At each end of a robot elbow's travel, a metal tooth must be caught softly before it reaches an aluminium lug. All radii are from the joint's axis. The lug's face spans 33.5 to 51 mm, its rounded corner included, and the tooth's face is parallel to it and must be met 12 mm ahead of it. Between them is a channel 12.5 mm deep, with an inner wall at 33.5 mm radius and a 6.35 mm corner radius at the lug; outward there is free room to 60 mm. A 4 mm pin stands 11.5 mm out of the floor at 38.5 mm radius, midway between lug and tooth. The drive can lean on the stop with 214 N m, and a crash brings 22 J. Two go in each robot, one turned over, so 800 a year.

The drive's 214 N m at a mean radius of 42 mm is a push of 5.1 kN. The block fills the lug's face, 17.5 mm radially by 12 mm thick, so the pressure is 5100 / 210 = 24 MPa. Rubber would be crushed flat at that. Hard polyurethane of 74 Shore D bears it and still gives way in a crash: at about 28 MPa on average, 22 J squeeze the 12 mm length by nearly 4 mm. That figure needs a drop test.

A steel pin would spoil this. It would stand fast in the tooth's way, with only 4 mm of the block ahead of it: a squeeze of 3.7 mm would leave 0.3 mm there, so the crash would land on the pin. The pin's designer is therefore asked for one of the same polyurethane, 4 mm thick and 18 mm long, of which 11.5 mm stand out of the floor. It fills the hole and gives way with the block. In a crash the block's middle slides nearly 2 mm toward the lug and may tear the pin at the floor, so both are looked at after one, and replaced if torn.

The material is hard enough to mill from plate, so no mould is needed. The tail copies the channel's end, corner radius included, and lies flat on the lug. The nose is parallel to it, with edges rounded by 0.5 mm. The outer side stays free, so the block can bulge.

At 12 mm thick it lies 0.5 mm below the channel's mouth. The 3.9 mm hole grips the 4 mm pin and goes right through, so the same piece serves both ends.

CAD program (CadQuery, mm):

```python
"""J3 buffer."""

import math
import cadquery as cq

HUB = 63
CUTTER = 12.7
OUTER, BUFFER, THICK = 51, 12, 12
BUFFER_PIN = (4, 18)  # asked for in the buffer's own polyurethane, so that it gives way too


def polar(r, angle, centre=(0, 0)):
    return (centre[0] + r * math.cos(math.radians(angle)), centre[1] + r * math.sin(math.radians(angle)))


inner = HUB / 2 + 2
half = BUFFER / 2

# The cutter leaves its radius in the corner of the channel's end
track = inner + CUTTER / 2
more = math.degrees(math.asin((half - CUTTER / 2) / track))
corner = polar(track, more)


def buffer_pin():
    """Where the pin stands in a buffer: 6 mm from its tail, which looks along y; here that is the middle of its length."""
    return (inner + 5, half - 6)


def buffer_outline():
    """Its tail fills the channel's end, and its nose is parallel to that; it bulges outward."""
    outer_x = math.sqrt(OUTER**2 - half**2)
    inner_x = math.sqrt(inner**2 - half**2)
    return (
        cq.Workplane("XY")
        .moveTo(corner[0], half)
        .lineTo(outer_x, half)
        .threePointArc((OUTER, 0), (outer_x, -half))
        .lineTo(inner_x, -half)
        .threePointArc(polar(inner, -5), polar(inner, more))
        .threePointArc(polar(CUTTER / 2, 135, corner), (corner[0], half))
        .close()
    )


pad = (
    buffer_outline()
    .extrude(THICK)
    .edges("|Z and <Y")
    .fillet(0.5)
    .faces(">Z")
    .workplane(origin=(0, 0, 0))
    .pushPoints([buffer_pin()])
    .hole(BUFFER_PIN[0] - 0.1)
)

result = pad
```
